A 14 t punch press stands on four feet that reach out from its side plates, and this is the flat base of one foot; 160 are needed a year. Measured outward from the side plate's face, on the foot's centre line, an M30 x 100 jack screw stands at 340 mm and presses on a floor pad. An M16 x 80 steady screw stands at 385 mm, 42 mm to one side, and presses on the same pad. A floor anchor up to 30 mm thick comes up at 500 mm, within 5 mm of its place. Two upright ribs, 30 mm thick and centred 112 mm to each side, run from the side plate to 530 mm and stand on the base. While the press is being levelled two feet may carry it all, 69 kN each.

The jack screw's load acts 340 mm out, so 69 kN makes 23 kN m at the side plate. A bare plate 275 x 45 mm would see about 250 MPa there, so I rely on the ribs for bending and let the plate tie them together and hold the screws. It is S355, flame-cut, because it is thick, simple in outline and gets welded.

The 45 mm thickness gives the M30 screw one and a half diameters of thread, tapped straight into the plate; the M16 is tapped through as well. But a cap screw ISO 4762 M16 x 80 has only 44 mm of thread, 1 mm less than the plate's thickness, so it jams before it comes out below and can't follow the jack screw down to the pad. So the steady screw is a hexagon screw ISO 4017 M16 x 80. It is threaded to within 6 mm of its head, and can come 80 - 6 - 45 = 29 mm out below. The width of 275 mm leaves 10.5 mm outside each rib for its weld, and the length of 575 mm leaves 55 mm beyond the anchor's hole. The anchor hole is 40 mm, which takes a 30 mm anchor that is 5 mm out of place. The outer corners are rounded to 60 mm.

The part in build123d (millimetres):

```python
"""Foot plate. The side plate's face is y = 0, and the foot reaches out toward -y. The floor is z = 0; the plate's underside lies 15 above it."""

import math
from build123d import *

UP = (0, 0, 1)
RIGHT = (1, 0, 0)
FAR = (0, 1, 0)
FRAME_Z = (15, 2200)
FOOT_W = 275
FOOT_L = 575
FOOT_T = 45
JACK_Y = -340
ANCHOR_D = 40
CAP = "ISO4762"
HEXAGON = "ISO4017"  # threaded to its head, so that it can pass through the plate
PITCH = {4: 0.7, 5: 0.8, 6: 1, 8: 1.25, 10: 1.5, 12: 1.75, 16: 2, 20: 2.5, 24: 3, 30: 3.5}


class Bolts:
    """Screws of one size, and where their heads bear."""
    def __init__(self, kind, d, length, places):
        self.kind, self.d, self.length, self.places = kind, d, length, places


def aim(point, way, across=None):
    """The place at point whose z axis runs along way."""
    return Location(Plane(origin=point, z_dir=way, x_dir=across))


def bolts(kind, d, length, way, points):
    return Bolts(kind, d, length, [aim(p, way) for p in points])


JACK_BOLT, STEADY_BOLT = bolts(CAP, 30, 100, UP, [(0, JACK_Y, FRAME_Z[0] + 100)]), bolts(HEXAGON, 16, 80, UP, [(-42, JACK_Y - 45, FRAME_Z[0] + 80)])
ADD = Mode.ADD
CUT = Mode.SUBTRACT
HUNG = (Align.CENTER, Align.CENTER, Align.MAX)
WAYS = {"X": RIGHT, "Y": FAR, "Z": UP}


def section_plane(axis, at):
    """Sections along X are drawn in (y, z), along Y in (x, z), along Z in (x, y)."""
    return {"X": Plane.YZ.offset(at), "Y": Plane.XZ.offset(-at), "Z": Plane.XY.offset(at)}[axis]


def outline(points, plane=Plane.XY):
    """A polygon; a third number rounds that corner, or chamfers it if it is negative."""
    with BuildSketch(plane) as s:
        Polygon(*[q[:2] for q in points], align=None)
        for u, v, r in (q for q in points if len(q) == 3 and q[2]):
            (fillet if r > 0 else chamfer)(s.vertices().sort_by_distance((u, v, 0))[0], abs(r))
    return s.sketch


def prism(points, axis, span, mode=ADD):
    extrude(outline(points, section_plane(axis, min(span))), abs(span[1] - span[0]), dir=WAYS[axis], mode=mode)


def rod(d, axis, span, *centres, mode=ADD):
    """Round bosses or bores along an axis."""
    with BuildSketch(section_plane(axis, min(span))) as s:
        with Locations(*(centres or [(0, 0)])):
            Circle(d / 2)
    extrude(s.sketch, abs(span[1] - span[0]), dir=WAYS[axis], mode=mode)


def tap(*groups, over=None):
    """Tapped holes, three pitches deeper than their screws reach."""
    for b in groups:
        with Locations(*b.places):
            Cylinder(b.d / 2, b.length + (math.ceil(3.1 * PITCH[b.d]) if over is None else over), align=HUNG, mode=CUT)


z = (FRAME_Z[0], FRAME_Z[0] + FOOT_T)
with BuildPart() as p:
    prism([(-FOOT_W / 2, 0), (-FOOT_W / 2, -FOOT_L, 60), (FOOT_W / 2, -FOOT_L, 60), (FOOT_W / 2, 0)], "Z", z)
    rod(ANCHOR_D, "Z", z, (0, 75 - FOOT_L), mode=CUT)
    tap(JACK_BOLT, STEADY_BOLT)

result = p.part
```
